Fixed axle for the road wheels of a hobby-size tracked vehicle: ten in each, 500 a year. Distances run outward from the outer face of the beam that holds it.

- Beam: 20 mm deep, with a 4.2 mm hole (at two of the ten, a slot) in its outer wall. On the far side follow a sleeve standing up to 0.5 mm proud, a 0.8 mm washer and an M4 lock nut 5 mm high.
- Wheel: runs on two plain bushes of 6 mm bore with 12 mm flanges, and measures 37 mm over the flanges, from 6.5 to 43.5 mm. It needs a little end play.
- Outside the wheel: an M4 washer (bore 4.3, outside 9, thickness 0.8 mm) and a lock nut 5 mm high, which must not pinch the wheel.
- Up to 162 N on the wheel's middle, at 25 mm.
- The owner must be able to hold the axle while undoing either nut.
- The track's outer edge is at 61 mm.
- Wet grass and grit.

Either nut would spin the axle, so it is turned from 10 mm hexagon bar, and 3.5 mm of the hexagon is left against the beam for a spanner. Stainless 303 machines freely and needs no plating.

The hexagon also carries the load. The wheel tries to tip the axle with 162 x 25 N mm. Over the seat's 4.9 mm radius that is 827 N, while a lock nut turned with 1 N m more than its own drag clamps with about 1,250 N, so the axle does not tip. The stud is 28 mm long, enough for beam, washer and nut.

An 8 mm collar ends at 6.3 mm and the 5.95 mm journal at 43.7 mm, so the wheel has 0.2 mm of play at each end. The journal sees 162 x 18.7 / 20.7 = 146 MPa. The outer washer seats on the journal's end, not on the wheel. A short plain land centres it, followed by a relief for the thread.

CAD program (CadQuery, mm):

```python
"""Axle. z = 0 is the hexagon's face on the beam. The outer nut and its washer seat on the journal's end."""

from math import cos, pi
import cadquery as cq

WHEEL_Y = 104  # middle of the wheel; this and BEAM_Y, the beam's middle, are taken from the vehicle's middle plane
BUSH_EDGE = 0.2
THREAD_EDGE = 0.5
BEAM = 20
BEAM_Y = 69
WHEEL_W = 35
END_PLAY = 0.2
WHEEL_BUSH_BORE = 6
WHEEL_BUSH_FLANGE = 1
RUN_FIT = 0.05  # the play with which the wheel's bushes run on the journal
AXLE_THREAD, AXLE_THREAD_L, STUD_L = 4, 10, 28
AXLE_HEX, AXLE_HEX_L, AXLE_COLLAR_D = 10, 3.5, 8  # a 10 mm spanner holds the axle while its nuts are turned
AXLE_COLLAR_L = WHEEL_Y - WHEEL_W / 2 - WHEEL_BUSH_FLANGE - END_PLAY - BEAM_Y - BEAM / 2
JOURNAL_END = AXLE_COLLAR_L + WHEEL_W + 2 * (WHEEL_BUSH_FLANGE + END_PLAY)
WASHER_PILOT, RELIEF_W, RELIEF_DEPTH = 0.6, 1.1, 0.5  # a land centres the washer, and the thread's relief follows it

AXLE_CORNERS, AXLE_HEX_EDGE = 1.2 * AXLE_HEX, 0.6  # a cone breaks the hexagon's corners on each face

journal, neck = WHEEL_BUSH_BORE - RUN_FIT, AXLE_THREAD - 2 * RELIEF_DEPTH
face_r, corner_r = (AXLE_HEX - BUSH_EDGE) / 2, AXLE_CORNERS / 2

hex_cones = (
    cq.Workplane("XZ")
    .polyline([(0, 0), (face_r, 0), (corner_r, AXLE_HEX_EDGE),
               (corner_r, AXLE_HEX_L - AXLE_HEX_EDGE), (face_r, AXLE_HEX_L), (0, AXLE_HEX_L)])
    .close()
    .revolve(360, (0, 0), (0, 1))
)

axle = (
    cq.Workplane("XY")
    .polygon(6, AXLE_HEX / cos(pi / 6))
    .extrude(AXLE_HEX_L)
    .intersect(hex_cones)
)

# stud through the beam
axle = axle.union(
    cq.Workplane("XY").circle(AXLE_THREAD / 2).extrude(-STUD_L).faces("<Z").chamfer(THREAD_EDGE)
)

# collar and journal
axle = axle.union(
    cq.Workplane("XY", origin=(0, 0, AXLE_HEX_L))
    .circle(AXLE_COLLAR_D / 2)
    .extrude(AXLE_COLLAR_L - AXLE_HEX_L)
    .faces(">Z")
    .chamfer(BUSH_EDGE)
    .faces(">Z")
    .workplane(origin=(0, 0, 0))
    .circle(journal / 2)
    .extrude(JOURNAL_END - AXLE_COLLAR_L)
    .faces(">Z")
    .chamfer(BUSH_EDGE)
)

# washer's land, relief and outer thread
axle = axle.union(
    cq.Workplane("XY", origin=(0, 0, JOURNAL_END))
    .circle(AXLE_THREAD / 2)
    .extrude(WASHER_PILOT)
    .faces(">Z")
    .workplane(origin=(0, 0, 0))
    .circle(neck / 2)
    .extrude(RELIEF_W)
    .faces(">Z")
    .workplane(origin=(0, 0, 0))
    .circle(AXLE_THREAD / 2)
    .extrude(AXLE_THREAD_L - WASHER_PILOT - RELIEF_W)
    .faces(">Z")
    .chamfer(THREAD_EDGE)
)

result = axle
```
